A toothed idler wheel turns on two 686 ball bearings (6 x 13 x 5 mm). We need the fixed part inside them that carries the wheel on its mounting plate.

Heights count from the plate's face. The bearings are stacked from 3.7 to 13.7 mm. The wheel starts at 1 mm and has an 11 mm bore below the bearings. An inner ring is 8.2 mm across outside, and only the inner rings may be touched. An M4 cap screw with a 7 mm head comes from the wheel's side, through our part and through a slot in the plate, 4.5 mm wide, along which the idler is shifted to tighten the belt.

The belt pulls sideways with about 160 N, centred at 7.35 mm. It is used indoors, two in each machine, 200 a year.

The sleeve fills the space between a 4 mm screw and a 6 mm bearing bore, and holds the bearings off the plate. It is turned in one piece from 303 stainless, as its wall is only 0.95 mm.

The collar is 8 mm across and 3.7 mm high. That is less than the inner ring's 8.2 mm, so it never rubs on the outer ring, and it clears the wheel's bore by 1.5 mm all round. On the plate it bears on both lips of the slot, 1.75 mm at the widest on each side.

Above the collar the 6 mm part guides both bearings. It ends at 13.5 mm, 0.2 mm below the upper bearing's face. The screw's head therefore presses on the inner ring and clamps both rings against the collar; a longer sleeve would leave them loose.

The bore is 4.1 mm, close on the screw, so the sleeve can hardly shift on it. A chamfer of 0.3 mm at the upper end leads the bearings on.

The part in CadQuery (millimetres):

```python
"""Idler sleeve."""

import cadquery as cq

BALL_BORE = 6
BALL_W = 5
BALL_COLLAR = 8  # shoulder that touches the inner ring only

HTD_FACE = 10.3  # HTD 3M
HTD_FLANGE_T = 1.2
IDLER_W = HTD_FACE + 2 * HTD_FLANGE_T
IDLER_LIFT = 1  # between the wheel and the plate that carries it

SLEEVE_COLLAR = IDLER_LIFT + IDLER_W - 2 * BALL_W
SLEEVE_BORE = 4.1

result = (
    cq.Workplane("XY")
    .circle(BALL_COLLAR / 2)
    .extrude(SLEEVE_COLLAR)
    .faces(">Z")
    .workplane()
    .circle(BALL_BORE / 2)
    .extrude(2 * BALL_W - 0.2)
    .faces(">Z")
    .edges()
    .chamfer(0.3)
    .faces(">Z")
    .workplane()
    .hole(SLEEVE_BORE)
)
```
